A light sheet-metal hood covers the motor or brake at the end of a test table's level axis. It needs an edge by which it can be fixed to the cast head and taken off for service. From the axis, the hood's 2 mm wall of aluminium 5052 follows a half round of 160 mm radius, runs straight down to a flat bottom at y = −178, and has 20 mm bevels at the lower corners. The head has M5 threads at radius 167 mm, at 0, 45, 90, 135 and 180°, and at (±167, −110) and (±85, −185). A fixed motor flange 296 mm across must pass inside. Only the hood's own weight is carried; 40 are required a year.

This edge has to join a thin wall to nine screws without warping much in welding. A flat ring laser-cut from 3 mm aluminium 5052-H32 does that, and the same alloy as the wall makes TIG welding simple.

The outside follows the wall 13 mm further out, at a radius of 173 mm, with the bottom at −191. An M5 cap head at 167 mm then stands about 2.7 mm clear of the wall, and 3.2 mm of metal remain outside its 5.5 mm hole.

The opening has a radius of 154 mm, so the ring reaches 4 mm inside the wall's inner face and passes the 296 mm motor flange with 6 mm to spare all round. Outer lower corners are rounded to 6 mm. The ring is painted with the finished hood.

The part in build123d (millimetres):

```python
"""Hood flange."""

import math
from collections import namedtuple
from functools import cache
from build123d import *

Thread = namedtuple("Thread", "pitch clear counterbore")
METRIC = {3: Thread(0.5, 3.4, 6.5), 4: Thread(0.7, 4.5, 8), 5: Thread(0.8, 5.5, 10), 6: Thread(1, 6.6, 11), 8: Thread(1.25, 9, 15),
          10: Thread(1.5, 11, 18), 12: Thread(1.75, 13.5, 20), 16: Thread(2, 17.5, 26)}


def polar(r, angle):
    return (r * math.cos(math.radians(angle)), r * math.sin(math.radians(angle)))


def mirrored(half):
    return [*half, *[(-x, y) for x, y in reversed(half)]]


HOOD_R = 160
HOOD_BOTTOM = -178
HOOD_BEVEL = 20
HOOD_BAND = 2
HOOD_PLATE = 3
HOOD_BEND = 2
HOOD_FLANGE_R = 173
HOOD_SCREW_R = 167
HOOD_SCREWS = [*[polar(HOOD_SCREW_R, a) for a in range(0, 181, 45)], (-HOOD_SCREW_R, -110), (-85, -185), (85, -185), (HOOD_SCREW_R, -110)]
DOWN = (Align.CENTER, Align.CENTER, Align.MAX)


def face_at(z, below=False):
    """A work plane at that height; holes go into the piece under it, or over it for a face that looks down."""
    return Plane((0, 0, z), (1, 0, 0), (0, 0, -1 if below else 1))


def on(plane, points):
    """Places on a work plane; on a level one, the points keep the piece's own x and y."""
    flip = -1 if plane.z_dir.Z < -0.99 else 1
    return [plane.location * Pos(x, flip * y) for x, y in points]


def holes(plane, points, d, depth):
    with Locations(*on(plane, points)):
        Cylinder(d / 2, depth, align=DOWN, mode=Mode.SUBTRACT)


def arch(r, lower, radius=0):
    """A half round on top of the points that run down its right side, and their mirror image."""
    with BuildSketch() as sketch:
        with BuildLine():
            CenterArc((0, 0), r, 0, 180)
            Polyline(*reversed(mirrored([(r, 0), *lower])))
        make_face()
        if radius:
            fillet([v for v in sketch.vertices() if v.Y < -1], radius)
    return sketch.sketch


def hood_outline(r, radius):
    grown = r - HOOD_R
    shift, bottom = grown * math.tan(math.radians(22.5)), HOOD_BOTTOM - grown
    return arch(r, [(r, HOOD_BOTTOM + HOOD_BEVEL - shift), (HOOD_R - HOOD_BEVEL + shift, bottom)], radius)


@cache
def make_hood_flange():
    with BuildPart() as part:
        with BuildSketch():
            add(hood_outline(HOOD_FLANGE_R, 6))
            add(hood_outline(HOOD_R - 3 * HOOD_BAND, HOOD_BEND), mode=Mode.SUBTRACT)
        extrude(amount=HOOD_PLATE, dir=(0, 0, 1))
        holes(face_at(HOOD_PLATE), HOOD_SCREWS, METRIC[5].clear, HOOD_PLATE)
    return part.part


result = make_hood_flange()
```
